Inside a cart's 48 V control box, this conductor joins the M8 studs of two neighbouring units, 60 mm apart and level with each other. It lies on 18 mm collars round the studs, under a nut at each end. It carries up to 450 A for some seconds and about 280 A in steady work. In one place two of them lie side by side, with their centrelines 44 mm apart, on two battery strings that are not yet joined, so they must not touch. A cart uses five, which makes 200 a year.

At 450 A the section decides. A strap of 25 x 6.35 mm has 159 mm², or 2.8 A/mm², and 102 mm² beside a bolt hole, or 4.4 A/mm². Over 60 mm its resistance is about 6.5 microohms, so the peak makes only 1.3 W of heat.

Copper is laser cut to a plain outline with round ends and two 9 mm holes. The 1 mm of play on the studs takes up small errors in where the units are screwed down. The 25 mm width covers the 18 mm collars fully, so the whole seat conducts. It also leaves 19 mm of air between two links side by side.

The links are tinned, which keeps the contact faces from oxidising under the nuts.

The model, in CadQuery:

```python
"""Bus link."""

import cadquery as cq

LINK_W = 25
BUS_PITCH = 60
BUS_T = 6.35
METRIC = {
    3: (0.5, 3.4, 5.5, 2, 5.5, 2.5), 4: (0.7, 4.5, 7, 2.8, 7, 3), 5: (0.8, 5.5, 8, 3.5, 8.5, 4), 6: (1, 6.6, 10, 4, 10, 5),
    8: (1.25, 9, 13, 5.3, 13, 6), 10: (1.5, 11, 16, 6.4, 16, 8), 12: (1.75, 13.5, 18, 7.5, 18, 10),
    16: (2, 17.5, 24, 10, 24, 14), 20: (2.5, 22, 30, 12.5, 30, 17), 24: (3, 25, 36, 15, 36, 19),
}

pitch = BUS_PITCH
t = BUS_T

strap = (
    cq.Workplane("XY")
    .slot2D(pitch + LINK_W, LINK_W)
    .pushPoints([(-pitch / 2, 0), (pitch / 2, 0)])
    .circle(METRIC[8][1] / 2)
    .extrude(t)
)

result = strap
```
